The chest of a 1.3 m humanoid robot turns on a waist drive, and this part joins the two: from the drive's output face, the chest's floor lies 17 mm up with four M5 screws at x and y = ±30, while the hub is 54 across, has six M5 threads (the first at 30 degrees) and two 4 mm dowels (at 120 and 240) on a 40 mm circle, and is ringed by a fixed clamp of 61 bore, 0.5 mm lower. It passes 79 N m of yaw and 38 N m of tipping under 21 kg, lets three leads with 8.2 mm plugs through its middle and cooling air in from its sides, and holds a 4 mm stop pin 46.2 mm from the axis on the +y side. The chest shell's opening round it is 110 wide; we need 60 a year.

The outside and the centring ring are round, so the part is turned from 7075 bar and its room is milled from above. It is 108 across, which leaves 1 mm to the shell. A ring of 54 bore and 60 outside reaches 1.2 mm down over the hub and stays inside the clamp's 61.

The floor is 6 mm thick and takes the hub's screws, the dowels and the stop pin; a 24 mm hole passes the plugs. Four posts, 12 wide, run into the wall and hold M5 threads 10 deep. Tipping pulls each chest screw with 38 / (2 × 0.06) = 320 N.

Air enters through slots of 3.4 mm, in four groups of nine, with ribs of 3.1 to 3.7 mm between them. The middle slot of each group ends blind at a post, and the 3.5 mm radii at the post's root leave each of its two neighbours a slit only 1.2 mm wide, so 24 of the 36 slots are fully open. The slots are open at the top, so one cutter reaches them in the same set-up as the room.

The part in CadQuery (millimetres):

```python
"""Waist flange. The chest stands on it and draws its air between the ribs."""

import math
import cadquery as cq

CLEAR = 5.5  # M5
HUB = 54  # the output flange, which is the links' pilot
CIRCLE, BOLTS = 40, 6  # output: bolt circle, screws
DOWEL = 4
STOP_PIN = 4
PILOT, PILOT_WALL = 1.2, 3  # the ring that centres a link on a drive's hub
WAIST_FLANGE_H = 17
RIB_D, RIB_WALL, RIB_FLOOR, RIB_SLOT, RIB_FIRST, RIB_PITCH, RIB_SLOTS = 108, 4, 6, 3.4, 15, 7.5, 9
CHEST_BOLTS = [(30, 30), (-30, 30), (-30, -30), (30, -30)]
WAIST_STOP = 46.2

inside = RIB_D - 2 * RIB_WALL
post_circle = math.hypot(*CHEST_BOLTS[0])

# Flange and pilot ring
pilot_ring = (
    cq.Workplane("XY")
    .circle(HUB / 2 + PILOT_WALL)
    .circle(HUB / 2)
    .extrude(-PILOT)
    .faces("<Z")
    .edges(cq.selectors.RadiusNthSelector(0))
    .chamfer(0.3)
)
flange = (
    cq.Workplane("XY")
    .circle(RIB_D / 2)
    .extrude(WAIST_FLANGE_H)
    .faces("<Z")
    .edges()
    .chamfer(0.6)
    .union(pilot_ring)
)

# Pocket around the posts, rounded where they meet the wall
posts = (
    cq.Workplane("XY", origin=(0, 0, RIB_FLOOR))
    .polarArray(1.15 * post_circle, 45, 360, 4)
    .slot2D(0.3 * post_circle + 12, 12)
    .extrude(WAIST_FLANGE_H - RIB_FLOOR)
)
pocket = (
    cq.Workplane("XY", origin=(0, 0, RIB_FLOOR))
    .circle(inside / 2)
    .extrude(WAIST_FLANGE_H - RIB_FLOOR)
    .cut(posts)
    .edges("|Z")
    .filter(
        lambda e: math.hypot(e.Center().x, e.Center().y) > inside / 2 - 1
        and min(abs(e.Center().x), abs(e.Center().y)) > 1
    )
    .fillet(3.5)
)
flange = flange.cut(pocket)

# Air slots between the ribs
slots = (
    cq.Workplane("XY", origin=(0, 0, 3))
    .polarArray((inside / 2 + RIB_D / 2 + 1) / 2, RIB_FIRST, RIB_PITCH * (RIB_SLOTS - 1), RIB_SLOTS)
    .slot2D(RIB_WALL + 1 + RIB_SLOT, RIB_SLOT)
    .extrude(WAIST_FLANGE_H - 3)
)
for k in range(4):
    flange = flange.cut(slots.rotate((0, 0, 0), (0, 0, 1), 90 * k))

# Holes in the floor: cable passage, output screws, link dowels, stop pin
flange = (
    flange.copyWorkplane(cq.Workplane("XY", origin=(0, 0, RIB_FLOOR)))
    .pushPoints([(0, 0)])
    .hole(24)
    .polarArray(CIRCLE / 2, 180 / BOLTS, 360, BOLTS)
    .hole(CLEAR)
    .polarArray(CIRCLE / 2, 120, 120, 2)
    .hole(DOWEL)
    .pushPoints([(0, WAIST_STOP)])
    .hole(STOP_PIN)
)

# Tapped M5 holes for the chest, drilled three pitches deeper
flange = (
    flange.copyWorkplane(cq.Workplane("XY", origin=(0, 0, WAIST_FLANGE_H)))
    .pushPoints(CHEST_BOLTS)
    .cboreHole(5 - 0.8, 5, 10, 10 + 3 * 0.8)
)

result = flange
```
